- Holds a transformer's coil on its core, insulates it, and carries four two-pole terminals.
- Datum: centre of the core's tongue, z = 0 at the floor of the window.
- Tongue 32 mm (x) by 54 mm (y); windows 16 mm wide and 48 mm high on both sides; a yoke above them up to z = 64.
- The coil builds 13.75 mm in the window and about 1.2 mm more in front and behind. It needs 43 mm of height.
- Terminals plug in from above with their seat at z = 64.6. Feet 6 mm wide stand between 28.75 and 31.15 mm from the middle at the seat, front and rear, and taper to between 29.65 and 31.15 mm at the barbs. Their barbs face outward and catch at z = 54.7. Midway between its feet each terminal also props itself on this part, by a web 1.2 mm thick whose lower edge lies at z = 47.6 from 43.2 mm outward.
- Feet in front at x = ±3.75 and ±11.25; behind at −3.75, 3.75, 11.25 and 18.75.
- Ten sleeved leads, 1 mm across, rise from the coil below these poles.
- A wire may pull a terminal up with 50 N.
- Coil up to 130 °C; 20,000 a year.

This one moulding is former, insulator and terminal rail. PA6-GF30 V0 gives stiffness when warm and does not feed a flame.

The bore is 32.4 × 54.4 mm at half height and opens to both ends by 0.5° draft. The tube's sides are thin, 1.5 mm at their middle, because every tenth comes out of the 16 mm window. Flanges 1.5 mm thick at the rim leave 43.1 mm for winding.

The upper flange ends in fingers 3.6 mm wide at 7.5 mm pitch, in front and behind. Leads rise through the gaps, each below its pole. Walls shield the yoke from the terminals.

Above stand eight chambers a side, 6.6 × 2.6 mm, of which four are used. Their outer wall is 0.85 to 1.1 mm thick and 9.8 mm high, and the barbs catch under its lower edge. Ribs tie the chambers to the fingers, and gussets stiffen the lower flange.

The mould's halves form the bore and chambers; two side slides form the winding room and fingers.

CAD program (build123d, mm):

```python
"""Bobbin."""

from math import radians, tan
from build123d import *

DRAFT = 0.5
SLOPE = tan(radians(DRAFT))
CORE_W = 96
STACK = 54
LEG, WINDOW_H = CORE_W / 6, CORE_W / 2
BORE_X, BORE_Y = LEG + 0.2, STACK / 2 + 0.2
TUBE_X, TUBE_Y, TUBE_R, TUBE_H = LEG + 1.7, STACK / 2 + 1.6, 1.5, WINDOW_H - 0.4
FLANGE_X, FLANGE_Y, FLANGE_T, FLANGE_Z, FLANGE_R = 31.5, 44.5, 1.5, 0.7, 8
ROOM_Z0, ROOM_Z1 = FLANGE_Z + FLANGE_T + FLANGE_Y * SLOPE, TUBE_H - FLANGE_T - FLANGE_Y * SLOPE
PITCH, CHAMBERS, RIB_T, FINGER_W = 7.5, 8, 0.9, 3.6
WALL_X, WALL_TOP = 31.4, 67.2
SEAT_X, SEAT_Y, SEAT_TOP, SEAT_H, SEAT_WALL = (CHAMBERS * PITCH + RIB_T) / 2, 32.2, 64.6, 9.8, 1
APRON_X, APRON_Z = 27.6, -2.6


def outline(*points):
    """A face within these corners, whichever way round they run."""
    face = Face(Wire.make_polygon(points))
    return face if face.normal_at().Z > 0 else Face(Wire.make_polygon(points[::-1]))


def rect(u0, v0, u1, v1):
    return outline((u0, v0), (u1, v0), (u1, v1), (u0, v1))


def winding_room():
    """The room between the bobbin's flanges, which opens by the draft toward front and rear."""
    with BuildPart() as room:
        with BuildSketch(Plane.YZ):
            reach = FLANGE_Y + 1
            add(outline((0, ROOM_Z0), (reach, ROOM_Z0 - reach * SLOPE), (reach, ROOM_Z1 + reach * SLOPE), (0, ROOM_Z1)))
            mirror(about=Plane.YZ)
        extrude(amount=FLANGE_X + 1, both=True)
    return room.part


def finger_plan(width):
    """Plan of a finger or rib of the bobbin, which narrows by the draft to this width at the flange's edge."""
    root = width / 2 + (FLANGE_Y - TUBE_Y) * SLOPE
    return outline((-root, TUBE_Y), (root, TUBE_Y), (width / 2, FLANGE_Y), (-width / 2, FLANGE_Y))


def rib(corners, radius):
    """A rib of the bobbin, rounded at its first corner."""
    with BuildPart() as fin:
        with BuildSketch(Plane.YZ) as side:
            add(outline(*corners))
            fillet(side.vertices().sort_by_distance(corners[0])[0], radius)
        extrude(amount=RIB_T, both=True)
        extrude(finger_plan(RIB_T - 0.1), amount=WALL_TOP, both=True, mode=Mode.INTERSECT)
    return fin.part


ribs = [k * PITCH for k in range(CHAMBERS // 2)]
chambers = [x + PITCH / 2 for x in ribs]
seat_z, shelf_z, rib_y = SEAT_TOP - SEAT_H, TUBE_H + 1.2, SEAT_Y - SEAT_WALL - 0.1
upper_rib = rib([(rib_y, TUBE_H + 2.7), (rib_y, seat_z), (TUBE_Y, seat_z), (TUBE_Y, TUBE_H), (FLANGE_Y - 1.3, TUBE_H)], 2)
gusset = rib([(SEAT_Y, APRON_Z - 0.4), (TUBE_Y, APRON_Z), (TUBE_Y, FLANGE_Z), (FLANGE_Y - 2, FLANGE_Z)], 4)
with BuildPart() as bobbin:
    # one quarter: plain lower flange, upper flange with fingers between which the leads rise
    with BuildSketch(Plane.XY.offset(FLANGE_Z)):
        RectangleRounded(2 * FLANGE_X, 2 * FLANGE_Y, FLANGE_R)
    extrude(amount=2 * FLANGE_T)
    with BuildSketch(Plane.XY.offset(TUBE_H)) as flange:
        with Locations([(x, 0) for x in ribs]):
            add(finger_plan(FINGER_W))
        add([rect(0, 0, FLANGE_X, TUBE_Y), rect(ribs[-1], 0, FLANGE_X, FLANGE_Y)])
        fillet(flange.vertices().group_by(Axis.Y)[-1], FINGER_W / 2 - 0.1)
    extrude(amount=-2 * FLANGE_T)
    add(winding_room(), mode=Mode.SUBTRACT)
    with BuildSketch() as tube:
        add(outline((0, 0), (TUBE_X, 0), (TUBE_X - TUBE_Y * SLOPE, TUBE_Y), (0, TUBE_Y)))
        fillet(tube.vertices().group_by(Axis.Y)[-1].sort_by(Axis.X)[-1], TUBE_R)
    extrude(amount=TUBE_H)
    # wall in front of the yoke, and apron under the lower flange
    with BuildSketch(Plane.XZ.offset(-TUBE_Y)) as wall:
        add([rect(0, TUBE_H, APRON_X, shelf_z), rect(0, shelf_z, WALL_X, WALL_TOP), rect(0, APRON_Z, APRON_X, FLANGE_Z)])
        fillet(wall.vertices().group_by(Axis.Y)[-1].sort_by(Axis.X)[-1], 2)
    extrude(amount=TUBE_Y - BORE_Y - TUBE_H / 2 * SLOPE)
    with BuildSketch(Plane.YZ):
        add(outline((BORE_Y, WALL_TOP), *[(BORE_Y + (z - TUBE_H / 2) * SLOPE, z) for z in (TUBE_H, WALL_TOP)]))
    extrude(amount=WALL_X, mode=Mode.SUBTRACT)
    # row of chambers for the terminals' feet, on a cranked end post
    with BuildSketch(Plane.XY.offset(seat_z)):
        add(rect(0, TUBE_Y, SEAT_X, SEAT_Y))
        with Locations([(x, SEAT_Y) for x in chambers]):
            Rectangle(PITCH - 2, 0.3, mode=Mode.SUBTRACT)
    extrude(amount=SEAT_H)
    with BuildSketch(Plane.XY.offset(SEAT_TOP)):
        add([rect(x + RIB_T / 2, TUBE_Y, x + PITCH - RIB_T / 2, SEAT_Y - SEAT_WALL) for x in ribs])
    extrude(amount=-SEAT_H - 1, taper=DRAFT, mode=Mode.SUBTRACT)
    with BuildSketch(Plane.XZ.offset(-TUBE_Y)):
        add([rect(SEAT_X - RIB_T, shelf_z, SEAT_X, seat_z), rect(APRON_X - RIB_T, shelf_z, SEAT_X, shelf_z + RIB_T),
             rect(APRON_X - RIB_T, TUBE_H, APRON_X, shelf_z)])
    extrude(amount=TUBE_Y - rib_y)
    # ribs on the fingers, gussets under the lower flange
    with Locations([(x, 0) for x in ribs]):
        add(upper_rib)
    with Locations([(x, 0) for x in chambers]):
        add(gusset)
    for plane in (Plane.YZ, Plane.ZX):
        split(bisect_by=plane)
        mirror(about=plane)
    # bore for the EI 96 tongue, narrowest at half height
    with BuildSketch(Plane.XY.offset(TUBE_H / 2)):
        Rectangle(2 * BORE_X, 2 * BORE_Y)
    extrude(amount=TUBE_H / 2, both=True, taper=-DRAFT, mode=Mode.SUBTRACT)

result = bobbin.part
```
